We need the piece that carries a robot joint's motion from its gear into the next link, with up to 433 Nm. Take the gear's output face as zero. That face is a ring 103.96 mm across, with twelve M8 threads on an 84 mm circle and a 5.02 mm pin hole midway between two of them; the joint's fixed housing ends 3 mm behind it. The next link's neck is 170 mm across outside and begins 3 mm in front. It has a 156 mm bore 16 mm deep, with twelve radial M5 screw holes and, midway between two of them, a 5 mm dowel hole, all 8 mm inside the mouth. A rubber ring must sit in the gap between housing and neck. Leads pass through the centre in a tube of 14 mm bore. That makes 80 a year.

The flange has to centre on two parts at once, so both its seats are turned on one piece of 6061 bar.

At the back, a 104 mm recess, 2 mm deep with a 0.5 mm lead-in, grips the gear's ring over 1.5 mm. At the front, a 155.93 mm spigot enters the neck by 15 mm, 1 mm short of the bottom. Between them a 163 mm collar, 5 mm thick, takes the neck's mouth on its shoulder and the rubber ring round its edge. It stays 1 mm clear of the housing.

The spigot is a cup with a 10 mm wall, deep enough for the radial threads and the pressed dowel. Its floor is an 8 mm web, and the M8 heads lie inside the cup below its rim. Their friction carries 12 x 15 kN x 0.15 x 0.042 m = 1130 Nm. A 4 mm hole takes the shank of a diamond pin that only clocks the flange. The centre hole is 16 mm, which leaves room for an edge bush round the leads.

The part in build123d (millimetres):

```python
"""Large output flange."""

import math
from dataclasses import dataclass
from functools import cache
from build123d import *

CLEAR = {3: 3.4, 4: 4.5, 5: 5.5, 6: 6.6, 8: 9, 10: 11}
LEAD_IN = 0.5
PILOT_PLAY = 0.07
GAP = 6
SPIGOT = 15
SCREW_SETBACK = 8
BOARD_T = 2
STANDOFF = 10
LEAD_ANGLE = 150


@dataclass(frozen=True)
class Knuckle:
    """A cast housing: a barrel along -Z from its front face, and a neck along +X."""

    d: float
    wall: float
    to_neck: float  # from the front face to the neck's axis
    length: float
    corner: float
    cap_d: float
    crown: float
    blend: float
    neck_d: float
    to_mouth: float  # from the barrel's axis to the neck's mouth


@dataclass(frozen=True)
class Socket:
    """A bore that takes the next link's spigot, with countersunk radial screws and a radial dowel of the same size."""

    outside: float
    bore: float
    spigot_wall: float
    screw: float
    screw_length: float
    screws: int


@dataclass(frozen=True)
class Size:
    """One size of joint; Z runs from the housing's front face toward the output, and the gear's output face lies at Z = 3."""

    name: str
    shell: Knuckle
    socket: Socket
    gear_d: float  # the strain wave gear's flange
    gear_t: float
    gear_pcd: float
    gear_screw: tuple  # diameter, length, count
    gear_length: float
    body_d: float  # gear body and stator
    out_d: float
    out_pcd: float
    out_screw: tuple
    web: float  # of the output flange
    ring_t: float  # of the housing's shoulder
    motor_wall: float
    stator_l: float
    rotor_d: float
    hub_d: float  # the shaft in the wave generator
    bearing: tuple  # bore, outside, width, inner ring's outside
    tube: tuple  # the cable tube's outside and bore
    brake: tuple  # diameter, thickness, screw circle, screw, screw length
    ring_seat: float  # of the motor's encoder ring on the shaft
    motor_lead: float  # the diameter of each of its three wires
    neck_way: float  # how far from the axis the leads turn into the neck

    z_gear = property(lambda j: -j.gear_screw[0] - 1)
    z_flange = property(lambda j: j.z_gear - j.gear_t)
    z_shoulder = property(lambda j: j.z_flange - j.gear_screw[0])
    z_stator = property(lambda j: -j.gear_length - 3 - j.stator_l)
    z_wall = property(lambda j: j.z_stator - 2)
    z_bearing = property(lambda j: j.z_wall - 2)
    z_brake = property(lambda j: j.z_bearing - j.bearing[2])
    z_posts = property(lambda j: j.z_brake - j.brake[1])
    z_board = property(lambda j: j.z_posts - STANDOFF)
    motor_d = property(lambda j: j.body_d + 2 * j.motor_wall)
    shoulder_d = property(lambda j: j.motor_d + 2)
    collar_d = property(lambda j: (j.socket.outside + j.socket.bore) / 2)
    lead_at = property(lambda j: polar(j.body_d * 0.4 + 1, LEAD_ANGLE))
    z_plugs = property(lambda j: j.z_board - BOARD_T)
    flats = property(lambda j: j.ring_seat + 0.2)  # across the two that drive the brake disc
    pin = property(lambda j: (j.gear_screw[0], 2 * j.web, j.gear_screw[0] - 1))  # head, length, shank: one diamond pin clocks both housings on the gear, and one the flange
    case_pin_at = property(lambda j: (j.gear_pcd / 2, 0))
    out_pin_angle = property(lambda j: 180 / j.out_screw[2])
    out_pin_at = property(lambda j: polar(j.out_pcd / 2, j.out_pin_angle))


Z_OUT = 3
LARGE = Size("Large", Knuckle(170, 6, 95, 180, 60, 96, 6, 6, 170, 102), Socket(170, 156, 10, 5, 16, 12),
             gear_d=142, gear_t=17, gear_pcd=132, gear_screw=(5, 30, 12), gear_length=48, body_d=110,
             out_d=104, out_pcd=84, out_screw=(8, 20, 12), web=8, ring_t=12, motor_wall=4, stator_l=36, rotor_d=70,
             hub_d=36, bearing=(25, 37, 7, 28.8), tube=(17, 14), brake=(80, 18, 70, 4, 25), ring_seat=22, motor_lead=2.4, neck_way=70)
DOWN = (Align.CENTER, Align.CENTER, Align.MAX)


def polar(radius, angle):
    return radius * math.cos(math.radians(angle)), radius * math.sin(math.radians(angle))


def circle_of(pcd, count, start=0):
    return [polar(pcd / 2, start + 360 * k / count) for k in range(count)]


def outline(points, plane=Plane.XY):
    """A face through points (u, v); a third number rounds that corner."""
    with BuildSketch() as sketch:
        with BuildLine():
            Polyline(*[p[:2] for p in points], close=True)
        make_face()
        for radius in {p[2] for p in points if len(p) > 2}:
            spots = [p for p in points if p[2:] == (radius,)]
            fillet([v for v in sketch.vertices() if any(math.dist(p[:2], (v.X, v.Y)) < 1e-6 for p in spots)], radius)
    return plane * sketch.sketch


def turned(points):
    """A half section (diameter, z), to be revolved about Z."""
    return outline([(p[0] / 2, *p[1:]) for p in points], Plane.XZ)


def bore(d, depth):
    Cylinder(d / 2, depth, align=DOWN, mode=Mode.SUBTRACT)


def outward(radius, z, angle=0):
    """A place on a cylinder about Z, with its own Z outward."""
    return Rot(0, 0, angle) * Pos(radius, 0, z) * Rot(0, 90, 0)


def radial(socket, z, radius=None):
    """The place of a socket's dowel, and after it those of its screws."""
    angles = [0] + [(k + 0.5) * 360 / socket.screws for k in range(socket.screws)]
    return [outward(radius or socket.outside / 2 - 0.2, z, angle) for angle in angles]


def spigot_section(socket, z, length=SPIGOT, way=1):
    """From a shoulder at z along a spigot, round its end and to its bore."""
    d, end = socket.bore - PILOT_PLAY, z + way * length
    return [(d, z), (d, end - way * LEAD_IN), (d - 2 * LEAD_IN, end), (socket.bore - 2 * socket.spigot_wall, end)]


def spigot_threads(socket, z):
    """The screws' threads, and the hole that the dowel is pressed into."""
    with Locations(radial(socket, z, socket.bore / 2)):
        bore(socket.screw, socket.spigot_wall + 1)


def out_screws(j):
    return circle_of(j.out_pcd, j.out_screw[2])


def output_flange_section(j):
    hole, cup, floor = j.tube[1] + 2, j.socket.bore - 2 * j.socket.spigot_wall, Z_OUT + j.web
    return [(hole, Z_OUT), (j.out_d, Z_OUT), (j.out_d, 1 + LEAD_IN), (j.out_d + 2 * LEAD_IN, 1), (j.collar_d, 1), (j.collar_d, GAP),
            *spigot_section(j.socket, GAP), (cup, floor), (hole + 4, floor), (hole, floor - 2)]


def output_flange(j):
    with BuildPart() as flange:
        revolve(turned(output_flange_section(j)), Axis.Z)
        with Locations(out_screws(j)):
            Hole(CLEAR[j.out_screw[0]] / 2)
        with Locations(j.out_pin_at):
            Hole(j.pin[2] / 2)
        spigot_threads(j.socket, GAP + SCREW_SETBACK)
    return flange.part


@cache
def make_large_output_flange():
    return output_flange(LARGE)


result = make_large_output_flange()
```
